Two upright hydraulic rams lift the forks of a pallet stacker. This part closes the foot of one ram, lets the oil in and stands on the mast's base plate.

- Datum: the ram's axis and the base plate's top.
- The base plate is 15 thick and has an 11 hole on the axis, for a screw from below.
- The ram's tube is 60 outside and 50 inside, in weldable steel. It begins 60 up.
- A valve screws in from the side, 31 up. It has an M14 x 1.5 stud 11 long and seals on a flat face 27 from the axis that must be 25 across.
- Walls and rails leave a radius of 40 free.
- Working pressure reaches 14.5 MPa, and proof pressure is 22 MPa. The ram presses down with 18 kN. At the top of its stroke, the full pressure tries to pull the tube off.
- 120 are needed a year.

The joint to the tube decides the shape. At full stroke the oil pulls with 14.5 x 1,963 mm² = 28.5 kN, which is 33 MPa in the tube's 864 mm² wall if the weld goes right through. The upper edge is therefore bevelled, 5 high and 4 deep, down to a land of 1. A spigot of 49.8 above it centres the tube and backs the weld.

The body is a 60 round in S355, as wide as the tube. It is turned in two chuckings. A spot face 3 deep gives the valve its flat seat, because a fitting cannot seal on a round side. The M14 x 1.5 thread is 14 deep.

An 8 bore comes down the axis to meet the port. From below, an M10 thread 14 deep takes the fixing screw. Its hole ends about 6 under the port, so no oil reaches it. That screw only locates the ram, since the load presses it onto the plate.

The part in build123d (millimetres):

```python
"""Ram base."""

from build123d import *

FOOT_Z = 28
FOOT_T = 40
FOOT_TOP = FOOT_Z + FOOT_T
PIPE_Z = 114
BASE_T = 15
BASE_TOP = FOOT_TOP + BASE_T
BARREL_D = 60
BARREL_WALL = 5
RAM_BASE_H = 60
WELD_LAND, WELD_GROOVE = 1, 5  # a bevel of 51 degrees, backed by the spigot: the barrel's whole wall is welded, and bears 33 MPa at the top stop
PITCH = {3: 0.5, 4: 0.7, 5: 0.8, 6: 1, 8: 1.25, 10: 1.5, 12: 1.75, 16: 2}
X, Y, Z = Vector(1, 0, 0), Vector(0, 1, 0), Vector(0, 0, 1)
CUT = Mode.SUBTRACT


def facing(at, way):
    """Places a round piece at a point, with its z along way."""
    return Plane(Vector(at), Y if abs(Vector(way).X) > 0.9 else X, way).location


def rounded(points, radii):
    face = Face(Wire.make_polygon([Vector(*p) for p in points]))
    if face.normal_at().Z < 0:
        face = Face(Wire.make_polygon([Vector(*p) for p in reversed(points)]))
    for index, radius in radii.items():
        face = face.fillet_2d(radius, [face.vertices().sort_by_distance(Vector(*points[index]))[0]])
    return face


def spin(points, radii=None, mode=Mode.ADD, at=Location()):
    """Revolves a half section of (radius, z) points about z, in the open part."""
    add(at * Solid.revolve(Plane.XZ * rounded(points, radii or {}), 360, Axis.Z), mode=mode)


def boss(points, way, diameter, length, mode=Mode.ADD):
    add([Solid.make_cylinder(diameter / 2, length, Plane(Vector(*p), z_dir=way)) for p in points], mode=mode)


def drill(points, way, diameter, depth):
    boss(points, way, diameter, depth, CUT)


def blind(points, way, diameter, depth):
    """Holes that end in the drill's point."""
    for p in points:
        spin([(0, 0), (diameter / 2, 0), (diameter / 2, depth), (0, depth + 0.3 * diameter)], mode=CUT, at=facing(p, way))


def tap(points, way, size, depth):
    """Blind tapped holes, drilled three pitches deeper."""
    drill(points, way, size, depth)
    drill(points, way, size - PITCH[size], depth + 3 * PITCH[size])


BARREL_BORE = BARREL_D - 2 * BARREL_WALL


def ram_base_blank():
    spigot = BARREL_BORE / 2 - 0.1
    return [(0, 0), (BARREL_D / 2 - 1, 0), (BARREL_D / 2, 1), (BARREL_D / 2, RAM_BASE_H - WELD_GROOVE), (BARREL_BORE / 2 + WELD_LAND, RAM_BASE_H), (spigot, RAM_BASE_H),
            (spigot, RAM_BASE_H + 7), (spigot - 1, RAM_BASE_H + 8), (0, RAM_BASE_H + 8)]


PORT_Z, PORT_THREAD, PORT_DEPTH = PIPE_Z - BASE_TOP, 14, 33
PORT_FACE, PORT_SPOT = 27, 25  # port M14 x 1.5, ISO 9974-1: the fitting seals on a flat spot face

with BuildPart() as base:
    spin(ram_base_blank())
    tap([(0, 0, 0)], Z, 10, 14)
    drill([(0, 0, RAM_BASE_H + 8)], -Z, 8, RAM_BASE_H + 8 - PORT_Z)
    drill([(PORT_FACE, 0, PORT_Z)], X, PORT_SPOT, BARREL_D / 2 - PORT_FACE)
    drill([(PORT_FACE, 0, PORT_Z)], -X, PORT_THREAD, 14)
    blind([(PORT_FACE, 0, PORT_Z)], -X, PORT_THREAD - 1.5, PORT_DEPTH)

result = base.part
```
